- Pushes a small combat robot's lifting frame up from a servo horn.
- Across the robot, measured from its middle: the horn's tip, 5 mm wide, lies between x 4 and 6; the servo's case begins at x 13.
- Horn end: a 2.1 mm hole in the horn, for an M2 × 10 screw as pin.
- Frame end: an M2 × 35 screw, as a cross rod between two beams whose inner faces are at x ±13.3.
- The two axes are parallel and 36.2 mm apart.
- Seen from the link, the horn sweeps from 26° to 154° below the line that joins the axes. It never rises above that line.
- Push: 10 N in a normal lift, up to 140 N if the servo stalls with the frame held down.
- Indoor use, frequent knocks; 120 needed a year.

A stalled push of 140 N on one side of a thin horn would twist both horn and pin, so the link forks round the horn. A 4.2 × 4.6 mm bar runs on one side and a 2.2 mm leg on the other, each 0.3 mm clear. The pin's thread bites in the bar, and its head bears on a boss of the leg, placed so that a 10 mm screw ends just inside the bar.

The bridge that joins leg and bar starts 8.5 mm from the pin and lies on the upper side, since the horn sweeps only below.

At the frame end a 26 mm tube fills the space between the beams with 0.3 mm to spare on each side, which keeps the link square. Gussets 7.5 mm long carry the push from the bar into the tube.

Bar, bridge and gussets share one flat back. The piece is printed on it, solid, in PETG.

The model, in CadQuery:

```python
"""Lift link."""

from math import cos, dist, radians, sin
import cadquery as cq

SLIP, PLAY = 0.15, 0.3  # round a trapped part; beside a moving one
M2_PILOT = 1.7
M2_CLEAR = 2.3
PIVOT_L = 10
FLOOR = 2.5
SERVO_W = 12
HORN_R = 14
HORN_T = 2
HORN_TOP = 5
SERVO_Z = FLOOR + SERVO_W / 2
SERVO_AT = {"fin": (9, -20.6), "arm": (9, -20.6), "claw": (13.3, 37)}  # the output's x and y
HORN_ANGLE = {"fin": 172, "arm": 80, "claw": 130}  # up from rearward
BEAM_IN = 13.3
LIFT_PIN = (0, 21.5)
LINK_T, LINK_W, LINK_EYE_R, LINK_GUSSET = 4.2, 4.6, 2.8, 7.5
FORK_T, FORK_BRIDGE, FORK_BRIDGE_H = 2.2, (8.5, 14), 2.2  # the link's second leg, behind the horn


def block(xs, ys, zs):
    """A box between two values on each axis."""
    return cq.Workplane("XY", origin=(xs[0], ys[0], zs[0])).box(
        xs[1] - xs[0], ys[1] - ys[0], zs[1] - zs[0], centered=False
    )


def side_prism(outline, start, end):
    """An outline in y and z, extruded from one x to another."""
    return cq.Workplane("YZ", origin=(start, 0, 0)).polyline(outline).close().extrude(end - start)


def polar(centre, radius, angle):
    return centre[0] + radius * cos(radians(angle)), centre[1] + radius * sin(radians(angle))


def horn_point(robot, radius=HORN_R):
    """The y and z of a point on the servo's horn."""
    return polar((SERVO_AT[robot][1], SERVO_Z), radius, HORN_ANGLE[robot])


def link_x(robot):
    """The face of a link that lies next to the horn."""
    return SERVO_AT[robot][0] - HORN_TOP - PLAY


def fork_seat(robot):
    """Where the head of the horn's pin bears on the link's fork."""
    return link_x(robot) - LINK_T + SLIP + PIVOT_L


def link_eye(y, xs):
    return side_prism([polar((y, 0), LINK_EYE_R / cos(radians(22.5)), 22.5 + 45 * k) for k in range(8)], *xs)


def link_bar(length, xs):
    """A bar along y, flat on its back, with an eye at each end."""
    bar = block(xs, (0, length), (LINK_EYE_R - LINK_W, LINK_EYE_R))
    return bar.union(link_eye(0, xs)).union(link_eye(length, xs))


robot = "fin"
pin = LIFT_PIN
half = BEAM_IN - PLAY
gusset = LINK_GUSSET

length, face = dist(horn_point(robot), pin), link_x(robot)
bar, leg, seat = (face - LINK_T, face), face + HORN_T + 2 * PLAY, fork_seat(robot)
start, end = FORK_BRIDGE
under = LINK_EYE_R - FORK_BRIDGE_H

web = (
    cq.Workplane("XY", origin=(0, 0, LINK_EYE_R - LINK_W))
    .polyline([(-half, length), (bar[0], length - gusset), (bar[1], length - gusset), (half, length)])
    .close()
    .extrude(LINK_W)
)
fork = side_prism(
    [(0, LINK_EYE_R), (0, -LINK_EYE_R), (start, under), (end, under), (end, LINK_EYE_R)], leg, leg + FORK_T
)

link = (
    link_bar(length, bar)
    .union(link_eye(length, (-half, half)))
    .union(web)
    .union(fork)
    .union(block((face, leg), FORK_BRIDGE, (under, LINK_EYE_R)))
    .union(link_eye(0, (leg, seat)))
)
link = link.copyWorkplane(cq.Workplane("YZ", origin=(seat, 0, 0))).hole(M2_CLEAR, seat - leg)
link = link.copyWorkplane(cq.Workplane("YZ", origin=(face, 0, 0))).cskHole(
    M2_PILOT, M2_PILOT + 2 * PLAY, 90, LINK_T
)
link = link.copyWorkplane(cq.Workplane("ZY", origin=(-half, length, 0))).cskHole(
    M2_CLEAR, M2_CLEAR + 2 * PLAY, 90, 2 * half
)

result = link
```
